- Output of a friction reducer in a prosthetic hand. It carries three rollers and drives a wrap-spring brake, freeing it in either direction.
- Datum: the rollers' end faces; the brake lies on the positive side.
- Rollers: on 2 mm pins, 10 mm long, equally spaced at a radius of 4.375 mm. The pins reach to -3.85 mm.
- Hardened bore round rollers and spring: 15.6 mm, up to 5.75 mm. There a shoulder narrows it to 13.6 mm.
- Brake spring: 0.7 mm wire against that bore, from 0.8 mm on, about 4.8 mm long. Its two tangs point inward to a radius of 5 mm, with 28 to 60 degrees between them.
- Brake hub: a 4.4 mm stem on the axis, up to 6.2 mm, with a dog between the tangs. The stem turns some 30 degrees against this part and needs guiding.
- Load: 184 N mm, both ways.
- A film of traction oil; 200 a year.

This part has to hold pins, separate rollers from spring, and push the tangs, all inside a 15.6 mm bore. I turn it from tempered 42CrMo4, mill the jaw while it is still on the bar, then part it off and ream the pin holes.

A flange 15.3 mm across and 0.6 mm thick stands between rollers and spring, so a coil can't wander into the rollers. Behind it the body drops to 12.6 mm, which leaves 0.8 mm to the inside of the coils and 0.5 mm to the shoulder's bore. The pins sit 6 mm deep in a press fit. Each carries 184 / (3 x 4.375) = 14 N.

The jaw is an opening through one side, midway between two pins so that it spares their holes. Its flanks stand 60 degrees apart, plus half a wire on each side. They meet the tangs flat, and the widest spring still fits. The 4.5 mm bore guides the hub's stem with 0.05 mm of clearance all round.

The model, in CadQuery:

```python
"""Roller carrier. The rollers' end faces, the brief's datum, lie at z = 1.6; z runs toward the brake."""

from math import acos, atan2, cos, degrees, hypot, radians, sin
import cadquery as cq


def polar(r, angle, centre=(0, 0)):
    return centre[0] + r * cos(radians(angle)), centre[1] + r * sin(radians(angle))


PIN_PRESS = 0.012
SUN_D = 1.9
RACE_D = 15.6
ROLLER_PIN_D = 2
ROLLER_ORBIT = (SUN_D + RACE_D) / 4
THIRDS = (0, 120, 240)
ROLLER_CARRIER = 1.7, [(15.3, 2.3), (12.6, 7.75)], [(4.5, 7.75)]
BACKLOCK_WIRE = 0.7
TANG_GAP = 44
TANG_PLAY = 8
JAW_THROAT = 3.8
EDGE = 0.2
HOLLOW_R = 1


def carrier():
    start, [(flange_d, flange_top), (body_d, top)], [(bore_d, _)] = ROLLER_CARRIER
    return (
        cq.Workplane("XY", origin=(0, 0, start))
        .circle(flange_d / 2)
        .extrude(flange_top - start)
        .edges("%CIRCLE")
        .chamfer(EDGE)
        .faces(">Z")
        .workplane()
        .circle(body_d / 2)
        .extrude(top - flange_top)
        .faces(">Z")
        .edges()
        .chamfer(EDGE)
        .faces(">Z")
        .workplane()
        .hole(bore_d)
        .edges(cq.selectors.RadiusNthSelector(0))
        .chamfer(EDGE)
        .faces(">Z")
        .workplane(origin=(0, 0, top))
        .polarArray(ROLLER_ORBIT, 0, 360, len(THIRDS))
        .hole(ROLLER_PIN_D - PIN_PRESS)
    )


def jaw():
    """The carrier's jaw lies midway between two pins; each flank meets its tang flat."""
    angle, wire = TANG_GAP / 2 + TANG_PLAY, BACKLOCK_WIRE / 2
    flank = angle + 90
    hollow = polar(wire + HOLLOW_R, flank, polar(3.4, angle))
    # the outward direction of the straight from the throat to the hollow corner
    throat = degrees(atan2(hollow[1], hollow[0]) + acos((JAW_THROAT / 2 + HOLLOW_R) / hypot(*hollow)))
    end = polar(wire, flank, polar(14, angle))
    half = (
        cq.Workplane("XY")
        .lineTo(*polar(JAW_THROAT / 2, throat))
        .lineTo(*polar(-HOLLOW_R, throat, hollow))
        .threePointArc(polar(-HOLLOW_R, (throat + flank) / 2, hollow), polar(-HOLLOW_R, flank, hollow))
        .lineTo(*end)
        .lineTo(end[0], 0)
        .close()
        .extrude(50)
    )
    return half.mirror("XZ", union=True).rotate((0, 0, 0), (0, 0, 1), -THIRDS[1] / 2)


result = carrier().cut(jaw())
```
